This plate closes a servo motor's 110 mm housing bore and carries bearing, brake and resolver; 2,000 a year are needed, light enough for a robot arm. From the housing's rear face, rearward positive, angles from +X: four M5 housing threads lie on PCD 126 at 60, 120, 240 and 300°; a 47 mm bearing spans -6 to 14.6 mm; a 92 mm brake, whose 46.9 mm spigot, 2.5 mm long, clamps the bearing's outer ring through a 0.5 mm shim, bears at -9 mm, with three M5 screws on PCD 80 at 45, 165 and 285° and a 4 mm pin at 177°; a resolver's 47 mm flange sits at 21 mm, with M3 clamp screws at radius 26.5 mm, 60, 180 and 300°. A cover, the robot's connection box, takes M5 screws on PCD 105 at 50, 130, 230 and 310°, leads in 9.6 and 3 mm sleeves leave at radius 42 mm, -15°, an M4 earth screw sits inside, and the plate bears 1,600 N of thrust both ways and 12 N m.

Bearing, resolver and housing bore must share one axis, and the plate must be light. It is gravity die cast in A356, and its spigot and both 47 mm seats are turned.

- A lip with a 40 mm bore, 6.4 mm thick, stands between the seats and takes rearward thrust from the bearing's outer ring. Forward thrust goes through the shim and the brake's spigot to the brake's three M5 screws, and so into this plate's threads.
- The 109.92 mm spigot centres the plate in the housing. Its groove holds a 106 x 2 O-ring.
- Solid metal between brake face and rear face would be 22 mm thick. Three pockets with 2° of draft leave 6 mm floors and miss the brake's screws.
- A fourth pocket lets the leads in past the brake's rim, to a 13 mm hole that takes both sleeves.
- The outer plate is 13 mm thick. Counterbores 5.2 mm deep sink the 5 mm screw heads under the cover's face.
- A 69 mm boss carries the resolver seat and the clamps' M3 threads.

The part in build123d (millimetres):

```python
"""Rear plate. Z is the motor's axis, rearward positive; the housing's rear face, the brief's datum, is at z = 128."""

from functools import cache
from math import acos, atan, cos, degrees, radians, sin, tan
from build123d import *

BODY_END = 128
MOUTH_D = 110
LEAD_IN = 0.5
REAR_BEARING, REAR_Z = (20, 47, 20.6, 28.6, 2), 122
REAR_END = REAR_Z + REAR_BEARING[2]
PIN_D = 4
PLATE_T, PLATE_D, PLATE_FLATS, PLATE_CORNER = 13, 127, 127, 6
PLATE_END = BODY_END + PLATE_T
SCREW_PCD = 126
SCREW_ANGLES = (60, 120, 240, 300)
CBORE_D = 9.5
CBORE_DEPTH = 5.2
COVER_PCD, COVER_ANGLES, COVER_TAP, COVER_SINK = 105, (50, 130, 230, 310), (8, 10.5), 6  # M5, for the robot's connection box
SEAT_BOSS_D, SEAT_BOSS_END = 69, 151
LEAD_R, LEAD_ANGLE, LEAD_HOLE = 42, -15, 13
SPIGOT_Z, SPIGOT_PLAY, PLATE_BORE = 119, 0.08, 40  # the spigot's face carries the brake
PLATE_GROOVE_D = 106.8
PLATE_GROOVE_W = 2.65
PLATE_GROOVE_Z = 123
POCKET_R, POCKET_W, POCKET_Z, POCKET_ARCS, POCKET_DRAFT = 38, 17, 135, ((-33, 22), (68, 142), (198, 262)), 2
BAY_R, BAY_W, BAY_ARC = 43.5, 15, 26  # lets the leads in past the brake's rim
EARTH_R, EARTH_ANGLE, EARTH_SEAT_D, EARTH_Z, EARTH_TAP = 38, -52, 14, 125.5, (8, 10)
BRAKE_PCD = 80
MOUNT_ANGLES = [120 * k for k in range(3)]
COIL_EXIT_ANGLE, BRAKE_PIN_ANGLE, BRAKE_PIN_L = 60, 228, 10  # the pin clocks the brake, with its leads at the lead hole
BRAKE_ANGLE = LEAD_ANGLE + COIL_EXIT_ANGLE
MOUNT_TAP = (13, 16)
RESOLVER_Z = 149
RESOLVER_FLANGE_D = 47
CLAMP_R = 26.5
CLAMP_ANGLES = (60, 180, 300)
CLAMP_TAP = (7, 9)
CLEARANCE = {3: 3.4, 4: 4.5, 5: 5.5}
COARSE = {3: 0.5, 4: 0.7, 5: 0.8, 6: 1}
DOWN = (Align.CENTER, Align.CENTER, Align.MAX)


def polar(r, angle, z=None):
    flat = (r * cos(radians(angle)), r * sin(radians(angle)))
    return flat if z is None else (*flat, z)


def around(r, angles, z=0):
    return [Location(polar(r, a, z), (0, 0, a)) for a in angles]


def outline(points, plane=Plane.XY):
    """A face through the corners (u, v) or (u, v, corner radius)."""
    with BuildSketch(plane) as sketch:
        with BuildLine():
            FilletPolyline(*[p[:2] for p in points], radius=[p[2] if len(p) > 2 else 0 for p in points], close=True)
        make_face()
    return sketch.sketch


def section(points):
    """The half section of a round piece, corners as (diameter, z) or (diameter, z, corner radius)."""
    return outline([(d / 2, *rest) for d, *rest in points], Plane.XZ)


def turned(points):
    with BuildPart() as part:
        revolve(section(points), Axis.Z)
    return part.part


def tapped(m, depths):
    """What a blind tapped hole takes away, from z = 0 down: thread, core hole and the drill's point."""
    core, (thread, drill) = m - COARSE[m], depths
    return turned([(0, 0), (m, 0), (m, -thread), (core, -thread), (core, -drill), (0, -drill - 0.3 * core)])


def drilled(d, depth, angle=118):
    """What a blind drill takes away, from z = 0 down."""
    return turned([(0, 0), (d, 0), (d, -depth), (0, -depth - d / 2 / tan(radians(angle / 2)))])


def arc(r, start, end):
    return Edge.make_three_point_arc(*[polar(r, a) for a in (start, (start + end) / 2, end)])


SPIGOT_D = MOUTH_D - SPIGOT_PLAY
SPIGOT = [(SPIGOT_D - 2, SPIGOT_Z), (SPIGOT_D, SPIGOT_Z + 1.5), (SPIGOT_D, PLATE_GROOVE_Z), (PLATE_GROOVE_D, PLATE_GROOVE_Z),
          (PLATE_GROOVE_D, PLATE_GROOVE_Z + PLATE_GROOVE_W), (SPIGOT_D, PLATE_GROOVE_Z + PLATE_GROOVE_W), (SPIGOT_D, BODY_END)]
REAR_SEAT = [(PLATE_BORE, REAR_END), (REAR_BEARING[1] + 0.01, REAR_END), (REAR_BEARING[1] + 0.01, SPIGOT_Z + LEAD_IN), (REAR_BEARING[1] + 1, SPIGOT_Z)]
RESOLVER_SEAT = [(RESOLVER_FLANGE_D + 1, SEAT_BOSS_END), (RESOLVER_FLANGE_D + 0.04, SEAT_BOSS_END - LEAD_IN), (RESOLVER_FLANGE_D + 0.04, RESOLVER_Z), (PLATE_BORE, RESOLVER_Z)]
MOUNT_HOLES, BRAKE_PIN_HOLE = [BRAKE_ANGLE - a for a in MOUNT_ANGLES], BRAKE_ANGLE - BRAKE_PIN_ANGLE


def plate_outline():
    """Two arcs, and four corners joined to them by tangents."""
    big, small = PLATE_D / 2, PLATE_CORNER
    centre = Vector(SCREW_PCD / 2 * cos(radians(SCREW_ANGLES[0])), PLATE_FLATS / 2 - small)
    lean = degrees(atan(centre.Y / centre.X) - acos((big - small) / centre.length))
    with BuildSketch() as sketch:
        with BuildLine():
            side = CenterArc((0, 0), big, -lean, 2 * lean)
            corner = CenterArc(centre, small, lean, 90 - lean)
            quarter = [corner, Line(side @ 1, corner @ 0)]
            mirror(quarter, Plane.XZ)
            mirror(about=Plane.YZ)
            for y in (PLATE_FLATS / 2, -PLATE_FLATS / 2):
                Line((-centre.X, y), (centre.X, y))
        make_face()
    return sketch.sketch


def plate_pockets(mouth):
    """Three cast pockets between the brake's screws, and the bay for the leads; they open at the station mouth."""
    slots = [*[(POCKET_R, POCKET_W, *ends) for ends in POCKET_ARCS], (BAY_R, BAY_W, LEAD_ANGLE - BAY_ARC / 2, LEAD_ANGLE + BAY_ARC / 2)]
    pockets = []
    for r, width, start, end in slots:
        with BuildPart() as pocket:
            with BuildSketch(Plane.XY.offset(mouth)):
                SlotArc(arc(r, start, end), width + 2 * (SPIGOT_Z - mouth) * tan(radians(POCKET_DRAFT)))
            extrude(amount=POCKET_Z - mouth, taper=POCKET_DRAFT)
            fillet(pocket.faces().sort_by(Axis.Z)[-1].edges(), 3)
        pockets.append(pocket.part)
    return pockets


@cache
def make_rear_plate():
    with BuildPart() as plate:
        with BuildSketch(Plane.XY.offset(BODY_END)):
            add(plate_outline())
            Circle(SPIGOT_D / 2 - 1, mode=Mode.SUBTRACT)
        extrude(amount=PLATE_T)
        boss = [(SPIGOT_D, PLATE_END), (SEAT_BOSS_D, PLATE_END), (SEAT_BOSS_D, SEAT_BOSS_END - LEAD_IN), (SEAT_BOSS_D - 1, SEAT_BOSS_END)]
        revolve(section(SPIGOT + boss + RESOLVER_SEAT + REAR_SEAT), Axis.Z)
        for pocket in plate_pockets(SPIGOT_Z - 1):
            add(pocket, mode=Mode.SUBTRACT)
        with Locations(polar(EARTH_R, EARTH_ANGLE, EARTH_Z)):
            Cylinder(EARTH_SEAT_D / 2, EARTH_Z - SPIGOT_Z, align=DOWN, mode=Mode.SUBTRACT)
            add(tapped(4, EARTH_TAP), rotation=(180, 0, 0), mode=Mode.SUBTRACT)
        with Locations(around(BRAKE_PCD / 2, MOUNT_HOLES, SPIGOT_Z)):
            add(tapped(5, MOUNT_TAP), rotation=(180, 0, 0), mode=Mode.SUBTRACT)
        with Locations(polar(BRAKE_PCD / 2, BRAKE_PIN_HOLE, SPIGOT_Z)):
            add(drilled(PIN_D, BRAKE_PIN_L / 2), rotation=(180, 0, 0), mode=Mode.SUBTRACT)
        with Locations(around(SCREW_PCD / 2, SCREW_ANGLES, PLATE_END)):
            CounterBoreHole(CLEARANCE[5] / 2, CBORE_D / 2, CBORE_DEPTH, PLATE_T)
        with Locations(around(COVER_PCD / 2, COVER_ANGLES, PLATE_END)):
            add(tapped(5, COVER_TAP), mode=Mode.SUBTRACT)
            Cone(0, COVER_SINK / 2, COVER_SINK / 2, align=DOWN, mode=Mode.SUBTRACT)
        with Locations(around(CLAMP_R, CLAMP_ANGLES, SEAT_BOSS_END)):
            add(tapped(3, CLAMP_TAP), mode=Mode.SUBTRACT)
        with Locations(polar(LEAD_R, LEAD_ANGLE, PLATE_END)):
            Hole(LEAD_HOLE / 2, PLATE_END - POCKET_Z + 4)
    return plate.part


result = make_rear_plate()
```
